Sheets for the stator core of an eight-pole servo motor, stacked 60 mm long.
- Housing seat: 120 bore; the stack slides in and is bonded.
- Rotor: 77.6 over its band, with 0.5 running clearance all round.
- Twelve coils, one to a tooth, each 36 turns of 1.0 mm wire, wound in place from the bore. Film liners and flat wedges close the slots.
- Insulators at both ends locate by four 2.8 mm pegs on a 111 circle, in line with teeth.
- Flux is about 1.1 mWb a pole, at 167 Hz when running at rated speed.
- The stack must hold together before winding, and a jig must be able to find its angle from outside.
- 1.44 million sheets a year.

At this number a progressive die is the only sensible way. The strip is M400-50A, 0.5 thick, bought with a weldable insulating coat, so the sheets need no work after the press.

The outside is 119.94 and the bore 78.6. Teeth are 11.5 wide with parallel flanks, so the flux density stays even along them. Peg holes apart, the yoke is 6.7 at its thinnest, behind the middle of a slot. Half a pole's flux passes there: 0.55 mWb over 6.7 x 60 mm is 1.4 T, which this steel carries.

The slot mouths are 3 wide for the wire. The backs of the two tips beside a slot lie in one plane, 41.5 from the axis, which gives the wedge a flat seat. Four 3 mm holes take the pegs. Four round notches in the rim take the welds and the jig. Holes and notches all lie behind teeth, where there is iron to spare. A peg hole leaves 5.5 of the 8.5 there, but at most half as much flux crosses behind the middle of a tooth: 0.28 mWb over 5.5 x 60 mm is 0.8 T.

The part in CadQuery (millimetres):

```python
"""Stator lamination."""

import math
import cadquery as cq

STATOR_D, STATOR_BORE, STATOR_PLAY = 120, 78.6, 0.06
SHEET_T = 0.5
TEETH, TOOTH_W, TOOTH_ROOT = 12, 11.5, 51.5
WEDGE_SEAT, SLOT_MOUTH, SLOT_ROUND = 41.5, 3, 0.5
HALF_PITCH = 180 / TEETH
PIN_CIRCLE, PIN_HOLE, WELD_NOTCH = 111, 3, 3


def polar(r, angle):
    return r * math.cos(math.radians(angle)), r * math.sin(math.radians(angle))


def turned(point, angle):
    c, s = polar(1, angle)
    return point[0] * c - point[1] * s, point[0] * s + point[1] * c


def beside_tooth(along, across):
    """A point given along and beside a tooth, in the frame of the slot next to it."""
    return turned((along, -across), HALF_PITCH)


def mirrored(points):
    return [(x, -y) for x, y in reversed(points)]


def tooth_tip():
    """How far along the tooth its flank meets the back of its tip."""
    return (WEDGE_SEAT - TOOTH_W / 2 * polar(1, HALF_PITCH)[1]) / polar(1, HALF_PITCH)[0]


def slot_outline():
    upper = [beside_tooth(TOOTH_ROOT, TOOTH_W / 2), beside_tooth(tooth_tip(), TOOTH_W / 2),
             (WEDGE_SEAT, SLOT_MOUTH / 2), (STATOR_BORE / 2 - 2, SLOT_MOUTH / 2)]
    points = [*mirrored(upper), (TOOTH_ROOT / polar(1, HALF_PITCH)[0], 0), *upper]
    mouth = cq.selectors.BoxSelector((0, -SLOT_MOUTH, -1), (WEDGE_SEAT + 1, SLOT_MOUTH, 1))
    return (
        cq.Sketch()
        .polygon([*points, points[0]])
        .vertices(-mouth).fillet(SLOT_ROUND)
        .reset()
        .vertices(mouth).fillet(0.3)
        .reset()
    )


sheet = (
    cq.Workplane("XY")
    .circle((STATOR_D - STATOR_PLAY) / 2)
    .circle(STATOR_BORE / 2)
    .extrude(SHEET_T)
)

slot = cq.Workplane("XY").placeSketch(slot_outline()).extrude(SHEET_T)
for i in range(TEETH):
    sheet = sheet.cut(slot.rotate((0, 0, 0), (0, 0, 1), (2 * i + 1) * HALF_PITCH))

pins = (
    cq.Workplane("XY")
    .polarArray(PIN_CIRCLE / 2, 0, 360, 4)
    .circle(PIN_HOLE / 2)
    .extrude(SHEET_T)
)
notches = (
    cq.Workplane("XY")
    .polarArray(STATOR_D / 2, 2 * HALF_PITCH, 360, 4)
    .circle(WELD_NOTCH / 2)
    .extrude(SHEET_T)
)

result = sheet.cut(pins).cut(notches)
```
